- Carries a benchtop pump's drive and electrics, and closes its case below and behind.
- Datum: case middle (x), front joint (y), bench (z). Underside z 5, rear face y 268, top below z 151.
- Motor bracket: M4 at x -49.5/-13.5, y 9.8/91.8, with an air inlet between.
- Supply: M3 at x -3.5/73.5, y 126/243. Driver board: x -79.5/-22.5, y 123.5/250.5.
- Bezel bosses, z 25: x -68 and 5 at y -22; x 27 and 76 at y -12.
- Cover, M4 each side, y/z: 20/18 and 256/18 (inner face x ±89.4), 257/127 (±88.2).
- Rear, x/z: 60 mm fan -46/112; inlet 64/100, cut-out 27.5 x 32, snaps for 1.5 mm; D-sub -56/52; earth stud 31/68.
- Head and hand press the bracket down with 58 N at y -81.
- No 2.5 mm probe may enter.
- 2,000 a year, without tooling money.

With no money for tools, I cut and bend one galvanised sheet. Floor and rear panel are one piece, so a single stud earths both. The sheet is 1.52 mm thick because the inlet's snaps are made for 1.5 mm.

Flanges 26 mm high along the floor and 21 mm deep beside the rear panel bring metal behind the cover's six screws. An M4 thread would have only two turns in this sheet, so those places get 5.4 mm holes for pressed-in nuts. Two front flanges, 27 mm high, stand at y -22 and -12 to meet the bezel's bosses.

The load in front makes the bracket's rear screws pull the floor up with at most 58 x 91 / 82 = 64 N, or 32 N each. The upturned edges stiffen the floor against this.

Air enters through fifteen slots under the motor, and thirteen more serve the fan. All are 2.2 mm wide, which stops the probe.

The rear corners must stop it too, and they set the height of the floor's side flanges. For the screws 23 mm is enough, but such flanges end at z 28 and those beside the rear panel start at z 32, so on each side a hole 4 mm high and 3.4 mm wide stays open between panel and cover, and a 2.5 mm probe goes in. At 26 mm the side flanges end at z 31, which leaves a gap of 1 mm.

The part in build123d (millimetres):

```python
"""Chassis."""

from math import cos, radians, sin, tan
from build123d import *

CUT, SIDES = Mode.SUBTRACT, (-1, 1)
DRAFT = 0.6
FOOT_H = 5
BACK_Y = 268
CASE_HALF = 92.5
FACE_Y = -40
COVER_SCREWS = [(20, 18), (256, 18), (257, 127)]
HEAD_X = -31.5
PLATE_GAP = 2
POST_L = 35
BRACKET_T = 4.76
MOTOR_Y, FOOT_SCREWS = FACE_Y - PLATE_GAP + POST_L + BRACKET_T, [(x, z) for x in (-18, 18) for z in (-12, -94)]
SHEET = 1.52  # chassis
BEND = 2 * SHEET
FLOOR_HALF, SIDE_FLANGE = 88.9, (11, BACK_Y - BEND, 26)  # from y, to y, height: it ends 1 under the rear panel's flanges, to stop the probe
BACK_HALF, BACK_H, BACK_FLANGE = 87.75, 145.5, (32, 150, 21)  # from z, to z, depth
SILL_HALF, SILL_H, FLOOR_Y, FLOOR_EARS = FLOOR_HALF - BEND, 25, 1, (7, 9.5)  # they close the corners; the ears run from y, to y
FRONT_FLANGES, FRONT_H = [(-74, 10, -22), (21, 81, -12)], 27  # from x, to x, y
BEZEL_SCREWS = [(x, y, 25) for a, b, y in FRONT_FLANGES for x in (a + 6, b - 5)]
CLINCH_HOLE = 5.4
BEZEL_HOLE = 3.4
SUPPLY_AT, SUPPLY_HOLES = (35, 184.5), [(x, y) for x in (-38.5, 38.5) for y in (-58.5, 58.5)]  # its screws may enter 2 deep
DRIVER_AT = (-51, 187)
DRIVER_HOLES = [(x, y) for x in (-28.5, 28.5) for y in (-63.5, 63.5)]
FAN_AT, INLET_AT, EARTH_AT, REMOTE_AT = (46, 112), (-64, 100), (-31, 68), (56, 52)  # rear panel seen from behind
FAN_SCREWS, INLET_CUT, REMOTE_CUT, REMOTE_SCREWS = [(x, y) for x in (-25, 25) for y in (-25, 25)], (27.5, 32), (18.4, 10), (-12.5, 12.5)
VENT_W, FAN_SLOTS = 2.2, [(y, round(2 * (28 ** 2 - y * y) ** 0.5)) for y in range(-24, 25, 4)]  # they stop a 2.5 probe
FLOOR_SLOTS = [(y, 40) for y in range(25, 82, 4)]


def facing(x, y, z, lean=0):
    """A plane that looks at the user, with x to the right and y up."""
    return Plane((x, y, z), (1, 0, 0), (0, -cos(radians(lean)), sin(radians(lean))))


BACK = Plane((0, BACK_Y, 0), (-1, 0, 0), (0, 1, 0))
COVER_SEATS = [Plane((s * (CASE_HALF - 0.1 - (z - FOOT_H) * tan(radians(DRAFT))), y, z), z_dir=(s, 0, 0)) for s in SIDES for y, z in COVER_SCREWS]


def flange(length, height, t=SHEET):
    """A bend and its leg: the outer corner lies along x, the sheet comes from -y and the leg stands along z."""
    with BuildPart() as leg:
        with BuildSketch(Plane.YZ):
            with Locations((-2 * t, 2 * t)):  # the inner radius is one thickness
                Circle(2 * t)
                Circle(t, mode=CUT)
                Rectangle(2 * t, 2 * t, align=(Align.MIN, Align.MAX), mode=Mode.INTERSECT)
            with Locations((0, 2 * t)):
                Rectangle(t, height - 2 * t, align=(Align.MAX, Align.MIN))
        extrude(amount=length / 2, both=True)
    return leg.part


def shifted(at, points):
    return [(at[0] + x, at[1] + y) for x, y in points]


FLOOR_SIDE = [(SILL_HALF, FLOOR_Y), (SILL_HALF, FLOOR_EARS[0]), *[(FLOOR_HALF, y) for y in FLOOR_EARS], (SILL_HALF, FLOOR_EARS[1]), (SILL_HALF, BACK_Y - BEND)]
FLOOR_OUTLINE = [*FLOOR_SIDE, *[(-x, y) for x, y in FLOOR_SIDE[::-1]],
                 (FRONT_FLANGES[0][0], FLOOR_Y), *[(x, FRONT_FLANGES[0][2] + BEND) for x in FRONT_FLANGES[0][:2]], (FRONT_FLANGES[0][1], -11.5),
                 (FRONT_FLANGES[1][0] - 2, -11.5), (FRONT_FLANGES[1][0] - 2, -7), (FRONT_FLANGES[1][0], -7),
                 *[(x, FRONT_FLANGES[1][2] + BEND) for x in FRONT_FLANGES[1][:2]], (FRONT_FLANGES[1][1], FLOOR_Y)]
FLOOR_HOLES = {4.5: [(HEAD_X + x, MOTOR_Y - z) for x, z in FOOT_SCREWS], 3.4: shifted(SUPPLY_AT, SUPPLY_HOLES), 4.2: shifted(DRIVER_AT, DRIVER_HOLES)}
BACK_HOLES = {5.2: shifted(FAN_AT, FAN_SCREWS), 4: [EARTH_AT], 3.2: shifted(REMOTE_AT, [(x, 0) for x in REMOTE_SCREWS])}

(y0, y1, side_h), (z0, z1, tab) = SIDE_FLANGE, BACK_FLANGE
with BuildPart() as chassis:
    with BuildSketch(Plane.XY.offset(FOOT_H)):
        Polygon(*FLOOR_OUTLINE, align=None)
        for d, places in FLOOR_HOLES.items():
            with Locations(*places):
                Circle(d / 2, mode=CUT)
        for y, length in FLOOR_SLOTS:  # air comes in under the motor
            with Locations((HEAD_X, y)):
                SlotOverall(length, VENT_W, mode=CUT)
    extrude(amount=SHEET)
    with Locations((0, BACK_Y, FOOT_H)):
        add(flange(2 * (BACK_HALF - BEND), BACK_H))
        add(flange(2 * SILL_HALF, SILL_H))
    for s in SIDES:
        with Locations(Location((s * FLOOR_HALF, (y0 + y1) / 2, FOOT_H), -90 * s)):
            add(flange(y1 - y0, side_h))
        with Locations(Plane((s * BACK_HALF, BACK_Y, (z0 + z1) / 2), (0, 0, -s), (0, -1, 0))):
            add(flange(z1 - z0, tab))
    for a, b, y in FRONT_FLANGES:
        with Locations(Location(((a + b) / 2, y, FOOT_H), 180)):
            add(flange(b - a, FRONT_H))
    with Locations(*COVER_SEATS):  # for the clinch nuts
        Hole(CLINCH_HOLE / 2, 7)
    with Locations(*[facing(*p) for p in BEZEL_SCREWS]):
        Hole(BEZEL_HOLE / 2, 3)
    with BuildSketch(BACK):
        for d, places in BACK_HOLES.items():
            with Locations(*places):
                Circle(d / 2)
        for at, size in ((INLET_AT, INLET_CUT), (REMOTE_AT, REMOTE_CUT)):
            with Locations(at):
                RectangleRounded(*size, 1)
        for y, length in FAN_SLOTS:
            with Locations(*shifted(FAN_AT, [(0, y)])):
                SlotOverall(length, VENT_W)
    extrude(amount=-SHEET, mode=CUT)

result = chassis.part
```
